- The pivot of a levelling beam that carries one end of a heavy cart.
- The beam is two 30 mm steel plates, 80 mm apart, each with a 140.4 mm hole for the hub.
- Two flanged bronze bushes go into the hub, one from each end: 95 mm outside, 70 mm long, with flanges 125 mm in diameter and 8 mm thick. A fixed 80 mm pin runs through them.
- The beam hangs between two fixed cheeks with 209 mm between their faces. It needs about 3 mm of end float.
- Load 213 kN across the pin; swing 2° each way, slow and frequent.
- The bushes must be in line and must be greased from below. Floor dust. 60 a year.

Length follows from the cheeks: 209 mm less two 8 mm flanges and 3 mm of float leaves 190 mm. The hub so stands 25 mm out of the plates on each side, with room for a fillet weld round it.

It is turned from S355 hollow bar to 140 mm outside, which enters the plates' holes with 0.4 mm of play. The wall over the 95 mm bore is 22.5 mm. Welding would pull a finished bore out of line, so the hub goes in with stock left and is bored to size in the welded beam.

The two bushes take up 140 mm of the length. The 50 mm between them is a grease chamber, fed through a 7 mm hole from an M8 nipple thread at mid-length on the underside. Both bore ends have 1 mm chamfers to start the bushes.

CAD program (FreeCAD, mm):

```python
"""Rocker hub. Its axis is z, from one end at z = 0, and -y is down. Grease goes in from below, between the bushes."""

import FreeCAD as App
import Part
from FreeCAD import Vector

NIPPLE_THREAD = 8
GREASE_D = 7
HUB_D = 140
HUB_L = 190
BUSH_D = 95


def half_section(points):
    """A turned outline of (radius, z) points."""
    corners = [Vector(r, 0, z) for r, z in points]
    return Part.Face(Part.makePolygon(corners + corners[:1]))


def ring_section(bore, outside, length, edge=0.5):
    r, big = bore / 2, outside / 2
    return half_section([(r + edge, 0), (big - edge, 0), (big, edge), (big, length - edge), (big - edge, length), (r + edge, length), (r, length - edge), (r, edge)])


OVER = 1  # the drills start this far outside the hub
HUB_NIPPLE = Vector(0, -HUB_D / 2 - OVER, HUB_L / 2)
UP = Vector(0, 1, 0)

hub = ring_section(BUSH_D, HUB_D, HUB_L, 1).revolve(Vector(0, 0, 0), Vector(0, 0, 1), 360)
hub = hub.cut(Part.makeCylinder(4, NIPPLE_THREAD + OVER, HUB_NIPPLE, UP))
hub = hub.cut(Part.makeCylinder(GREASE_D / 2, HUB_D / 2 + OVER, HUB_NIPPLE, UP))

result = hub
Part.show(result)
```
